We need the piece that stops a hand-wound spring motor from running back.

Take the ratchet's axis and the left face of its teeth as datum. The wheel has 16 teeth, 8.6 mm tip radius, 7.4 mm root radius and 5.2 mm face width, with radial holding faces. On its front side the held torque pushes the teeth down, toward a flat 1.6 mm steel plate 25.9 mm below the axis. The part mounts on that plate, in front of the wheel. The plate's right-hand bend begins 3.9 mm to the right of the datum face; 3 mm to the left of it is free.

Winding lifts the part over each tooth, and it must return by itself. It normally holds 22 N mm. If someone forces the key and lets go, it may catch 0.4 N m, or 50 N at the teeth. Dry, indoors; 50,000 a year.

Holding and returning can be one piece: a leaf of hard 301 stainless strip, 0.4 mm thick, stamped and bent up from the plate. That saves a pivot and a separate spring.

The leaf leans 14° toward the wheel, so the tooth's push drives its tip into the root rather than out. It is formed 4° short of its seated angle, which presses it on the teeth with about 1 N. The bend radius is 2.4 mm, six thicknesses, safe for hard strip.

The arm is 3.6 mm wide and ends just short of the plate's bend. The foot widens by 3 mm on the free side and takes two 2 mm rivets.

At 50 N the root bend, 2 mm off the line of force, carries 100 N mm, or about 1000 MPa, near the limit of hard strip. The 24 mm straight length would buckle at about 60 N if the bend gave no hold. Both margins are thin, so forced winding has to be tested.

The part in FreeCAD (millimetres):

```python
"""Pawl, drawn as it sits on the ratchet, with a bend of 76°; it is formed to 72°.

The origin lies on the plate, at the start of the bend and in the middle of the arm's width:
16 mm in front of the ratchet's axis, 25.9 mm below it and 2 mm to the right of the teeth's left face.
x points right, y to the rear and z up.
"""

from math import cos, radians, sin

import FreeCAD as App
import Part
from FreeCAD import Vector

Z_BASE = 10
PLATE = 2
Z_FLOOR = Z_BASE + PLATE
ARBOR_Z = 39.5
PAWL_T, PAWL_W, PAWL_R, PAWL_LEAN = 0.4, 3.6, 2.4, 14
SHEET = 1.6


def polar(r, angle):
    return r * cos(radians(angle)), r * sin(radians(angle))


PAWL_RISE = ARBOR_Z - Z_FLOOR - SHEET
PAWL_RIVETS = [(-1.5, -3.8), (-1.5, -9.4)]
PAWL_BEND = 90 - PAWL_LEAN
# straight length of the arm beyond the bend
PAWL_ARM = (PAWL_RISE - 0.05 - PAWL_T - PAWL_R * (1 - sin(radians(PAWL_LEAN)))) / cos(radians(PAWL_LEAN))


def on_bend(radius, angle, along=0):
    """A point (y, z) on the bend, or a distance along the tangent from it."""
    y, z = polar(radius, angle - 90)
    dy, dz = polar(along, angle)
    return y + dy, z + dz + PAWL_R + PAWL_T


def edge_at(shape, x, y, z):
    """The edge whose middle is nearest to the point."""
    point = Vector(x, y, z)
    return min(shape.Edges, key=lambda edge: edge.CenterOfMass.distanceToPoint(point))


# riveted foot
outline = [
    (-PAWL_W / 2 - 3, -12.5),
    (PAWL_W / 2, -12.5),
    (PAWL_W / 2, 0),
    (-PAWL_W / 2, 0),
    (-PAWL_W / 2, -0.6),
    (-PAWL_W / 2 - 3, -0.6),
]
points = [Vector(x, y, 0) for x, y in outline]
foot = Part.Face(Part.makePolygon(points + points[:1])).extrude(Vector(0, 0, PAWL_T))
corners = [outline[0], outline[1], outline[5]]
foot = foot.makeFillet(1, [edge_at(foot, x, y, PAWL_T / 2) for x, y in corners])
foot = foot.makeFillet(0.4, [edge_at(foot, -PAWL_W / 2, -0.6, PAWL_T / 2)])
for x, y in PAWL_RIVETS:
    foot = foot.cut(Part.makeCylinder(2.1 / 2, PAWL_T, Vector(x, y, 0)))

# bend and leaning arm, drawn from the side
outer, inner = PAWL_R + PAWL_T, PAWL_R
left = -PAWL_W / 2
outer_start = Vector(left, 0, 0)
outer_mid = Vector(left, *on_bend(outer, PAWL_BEND / 2))
outer_end = Vector(left, *on_bend(outer, PAWL_BEND))
outer_tip = Vector(left, *on_bend(outer, PAWL_BEND, PAWL_ARM))
inner_tip = Vector(left, *on_bend(inner, PAWL_BEND, PAWL_ARM))
inner_end = Vector(left, *on_bend(inner, PAWL_BEND))
inner_mid = Vector(left, *on_bend(inner, PAWL_BEND / 2))
inner_start = Vector(left, 0, PAWL_T)
profile = Part.Wire([
    Part.Arc(outer_start, outer_mid, outer_end).toShape(),
    Part.LineSegment(outer_end, outer_tip).toShape(),
    Part.LineSegment(outer_tip, inner_tip).toShape(),
    Part.LineSegment(inner_tip, inner_end).toShape(),
    Part.Arc(inner_end, inner_mid, inner_start).toShape(),
    Part.LineSegment(inner_start, outer_start).toShape(),
])
arm = Part.Face(profile).extrude(Vector(PAWL_W, 0, 0))
tip = on_bend((outer + inner) / 2, PAWL_BEND, PAWL_ARM)
arm = arm.makeFillet(0.3, [edge_at(arm, x, *tip) for x in (-PAWL_W / 2, PAWL_W / 2)])

result = foot.fuse(arm).removeSplitter()
Part.show(result)
```
